Coolant mist must stay out of a robot's shoulder, where a printed plastic cap closes an opening in a painted casting. Design the seal between them.

- The casting's rim is flat, from 180 to 204 mm in diameter.
- The cap's rim is flat, from 184 to 204 mm.
- The cap stands on six small bosses, 5 mm across and 1.4 mm high, on a 193 mm circle at 60° spacing. M3 screws run through them, so the gap is always 1.4 mm.
- Six M3 screws through the plastic cap must be enough to close it, without bending the cap between them.
- Technicians open the cap for service and close it again.
- 100 a year.

The bosses fix the gap at 1.4 mm, so the seal has to be soft and somewhat thicker. Closed-cell foam 2 mm thick is squeezed by 30%. That closes small unevenness in print and paint with little force, and closed cells don't soak up coolant.

The ring runs from 184 to 204 mm and so covers the cap's whole rim. Six 5.3 mm holes let the bosses through with 0.15 mm all round. Inside each hole 1.85 mm of foam remains between the screw and the opening, and outside it 2.85 mm.

The holes also hold the ring in place while the cap is put on, so it needs no glue and comes off cleanly. At 100 a year it is laser-cut from sheet, and no punching die is needed.

CAD program (CadQuery, mm):

```python
"""Shoulder cap gasket."""

import cadquery as cq

CAP_R = 102
CAP_SCREWS = (30, 90, 150, 210, 270, 330)
CAP_SCREW_IN = 5.5
CAP_RIM = 10
GASKET_T = 2
CAP_BOSS = 5

result = (
    cq.Workplane("XY")
    .circle(CAP_R)
    .circle(CAP_R - CAP_RIM)
    .extrude(GASKET_T)
    .faces(">Z")
    .workplane(origin=(0, 0, GASKET_T))
    .polarArray(CAP_R - CAP_SCREW_IN, CAP_SCREWS[0], 360, len(CAP_SCREWS))
    .hole(CAP_BOSS + 0.3)
)
```
